A robot vacuum's side brush is driven from above through a small two-stage gear train. Design the tub that holds the train. Depths are below its flat lid; positions are from the brush spindle, x toward the motor.

- Spindle gear at x 0: 24.6 mm across, depth 4.8 to 8.8. Its bronze bush, 9 mm outside, lies at depth 9 to 13.
- Intermediate gear at x 14.5: 24.6 mm across at depth 1.2 to 4.2, with a pinion down to 9.0. Its 2 mm pin reaches depth 10.8.
- Motor pinion at x 29: 6.2 mm across, depth 0.4 to 4.9.
- Three posts in the robot's floor end at depth 2: at (14.5, ±19) and (49, 0). Their 2.9 mm screws come from above, through lid and tub.
- A 13 mm felt ring on the spindle has its top at depth 13 and must be held down. The floor round it lies at depth 13.4.
- Stalled brush: 0.1 N m. Hair and dust below, grease inside.
- 1,000,000 a year.

The tub keeps two axes parallel and the grease in. A stalled brush puts 0.1 N m / 12 mm = 8 N on the teeth, so ABS is strong enough, and it moulds cheaply and true.

The wall follows the gears: radius 14.6 mm round the first two axes, drawn in to 6 mm at the motor pinion. With 1.6 mm walls about 0.6 mm is left round the gear tips.

The 1.6 mm floor is too thin for a bearing, so bosses extend it. One of 12.4 mm hangs down to depth 13, grips the bush in a bore of 8.95 mm and presses on the felt, which keeps hair from the spindle. A 5 mm boss gives the pin a seat 1.6 mm deep.

Three ears, 2 mm thick and level with the rim, rest on the posts. The same screws then clamp lid and tub to the floor. All of it draws straight out of a two-part mould.

The model, in build123d:

```python
"""Side case: x from the brush spindle toward the motor, z up. The lid's underside lies at z = 26, so a depth below it is 26 - z."""

from functools import cache
from math import acos, atan2, cos, degrees, hypot, radians, sin, tan
from build123d import *

WALL = 2
DRAFT = 0.6
LEAN = tan(radians(DRAFT))
COVE = WALL / 2
FLOOR = 10
SIDE_MODULE, SIDE_PINION, SIDE_GEAR = 0.5, 10, 48
SIDE_STEP = SIDE_MODULE * (SIDE_PINION + SIDE_GEAR) / 2
SIDE_Z = 15
SIDE_TOP = 26
SIDE_R = 14.6
SIDE_EARS = [(SIDE_STEP, 19), (SIDE_STEP, -19), (49, 0)]
PIN_SEAT = 1.97
SMALL_PILOT, LARGE_PILOT = 1.75, 2.3  # for thread-forming screws of 2.2 and 2.9


def polar(r, angle, centre=(0, 0)):
    return centre[0] + r * cos(radians(angle)), centre[1] + r * sin(radians(angle))


def oval(length, width, at=(0, 0), angle=0):
    with BuildSketch() as s:
        with Locations(at):
            SlotOverall(length, width, rotation=angle)
    return s.sketch


def discs(d, *points):
    with BuildSketch() as s:
        with Locations(*(points or [(0, 0)])):
            Circle(d / 2)
    return s.sketch


def outline(*steps):
    """A closed figure: a step is a corner, or (middle, end) for an arc."""
    edges, here = [], steps[0]
    for step in (*steps[1:], steps[0]):
        if isinstance(step[0], tuple):
            edges.append(Edge.make_three_point_arc(here, *step))
            here = step[1]
        elif hypot(step[0] - here[0], step[1] - here[1]) > 1e-6:
            edges.append(Edge.make_line(here, step))
            here = step
    with BuildSketch() as s:
        make_face(edges)
    return s.sketch


def wrap(*circles):
    """The figure that a band makes round circles (x, y, r), taken counterclockwise."""
    pairs = list(zip(circles, circles[1:] + circles[:1]))
    normals = [degrees(atan2(b[1] - a[1], b[0] - a[0]) - acos((a[2] - b[2]) / hypot(b[0] - a[0], b[1] - a[1]))) for a, b in pairs]
    steps = []
    for (x, y, r), start, end in zip(circles, normals[-1:] + normals, normals):
        steps += [polar(r, start, (x, y)), (polar(r, start + (end - start) % 360 / 2, (x, y)), polar(r, end, (x, y)))]
    return outline(*steps)


def prism(sketch, z0, z1, draft=DRAFT, on=Plane.XY):
    """The sketch at level z0, extruded to z1; it narrows on the way by its draft."""
    solids = []
    for face in sketch.faces():
        solid = extrude(face if face.normal_at().Z > 0 else -face, abs(z1 - z0), taper=draft, mode=Mode.PRIVATE).solid()
        solids.append((solid if z1 > z0 else solid.mirror(Plane.XY)).moved(on.location * Pos(0, 0, z0)))
    return solids[0] if len(solids) == 1 else Part(solids)


def turned(*profile, start=0, end=360):
    """A profile of (r, z), revolved about Z."""
    face = outline(*profile).face().moved(Rot(0, 0, start) * Plane.XZ.location)
    return revolve(face, Axis.Z, end - start, mode=Mode.PRIVATE).solid()


def pad(sketch, z0, z1, draft=DRAFT, on=Plane.XY):
    add(prism(sketch, z0, z1, draft, on))


def domed(sketch, z0, z1, r=COVE, draft=DRAFT):
    """A prism whose far end is rounded: a pocket's room with its inside corners, or the housing over it."""
    solid = prism(sketch, z0, z1, draft)
    return solid.fillet(r, solid.edges().group_by(Axis.Z)[-1 if z1 > z0 else 0])


def bores(d, points, mouth, floor, lead=0.3):
    """Holes with a lead-in at the mouth: straight, but for the screws' pilots, which have draft."""
    way = 1 if floor > mouth else -1
    narrowing = LEAN * abs(floor - mouth) if d in (SMALL_PILOT, LARGE_PILOT) else 0
    hole = turned((0, mouth), (d / 2 + lead, mouth), (d / 2, mouth + way * lead), (d / 2 - narrowing, floor), (0, floor))
    return [hole.moved(Pos(*point)) for point in points]


def side_plan(inset=0):
    return wrap((0, 0, SIDE_R - inset), (SIDE_STEP, 0, SIDE_R - inset), (2 * SIDE_STEP, 0, 6 - inset), (SIDE_STEP, 0, SIDE_R - inset))


def side_ears():
    return [oval(2 * SIDE_EARS[0][1] + 7, 7, (SIDE_STEP, 0), 90), oval(27, 7, (SIDE_EARS[2][0] - 10, 0))]


@cache
def make_side_case():
    pin = [(SIDE_STEP, 0)]
    with BuildPart() as case:
        pad(side_plan(), SIDE_TOP, SIDE_Z)
        add([prism(ear, SIDE_TOP, SIDE_TOP - WALL) for ear in side_ears()])
        add(domed(side_plan(1.6), SIDE_TOP, SIDE_Z + 1.6, 0.8), mode=Mode.SUBTRACT)
        pad(discs(12.4), SIDE_Z, FLOOR + 3)
        pad(discs(5, *pin), SIDE_Z + 1.8, SIDE_Z - 0.8)
        add([*bores(8.95, [(0, 0)], SIDE_Z + 1.6, FLOOR + 3), *bores(PIN_SEAT, pin, SIDE_Z + 1.8, SIDE_Z + 0.2), *bores(3.2, SIDE_EARS, SIDE_TOP, SIDE_TOP - WALL)], mode=Mode.SUBTRACT)
    return case.part


result = make_side_case()
```
